A small link is wanted for each end of a choker, to let the fastener parts turn freely on the band's end caps.

What it connects:
- On one side, a cap's eye: a strap 1.6 mm wide and 0.4 mm thick, with an opening 1.5 mm long and 3.0 mm high.
- On the other side, either the clasp's closed eye (0.8 mm wire, 1.3 mm hole) or a catch ring of 1.1 mm wire. The same part serves both.

What it must stand:
- a 30 N pull without opening or staying stretched;
- sweat and daily wear.

None of the eyes can be opened, so the part has to be fitted through them. We need 100,000 a year.

Since the eyes are closed, the ring has to open: it is bent from wire, hooked through both, closed and laser welded, with the seam flush so that nothing catches. The wire is half-hard 316, which stands sweat.

The clasp's 1.3 mm hole limits the wire. At 0.9 mm it keeps 0.4 mm of play. Outside it measures 4.9 mm, so the hole is 3.1 mm: the strap, lying across the curve, and a 1.1 mm catch ring take up about 1.7 mm of that, and both can turn.

The weld softens the seam, so I size the ring as if it were annealed, with a yield of about 290 MPa. At 30 N the bending moment is 30 × 2.0 / π = 19 N·mm, which gives 267 MPa in 0.9 mm wire. Wire of 0.8 mm round the same hole would see 370 MPa and could stretch at the seam.

The model, in OpenSCAD:

```openscad
// Jump ring. Closed, with its seam welded flush.

$fn = 96;

jump_ring = [4.9, 0.9];

outside = jump_ring[0];
wire = jump_ring[1];
radius = (outside - wire) / 2;

rotate_extrude()
    translate([radius, 0])
        circle(d = wire);
```
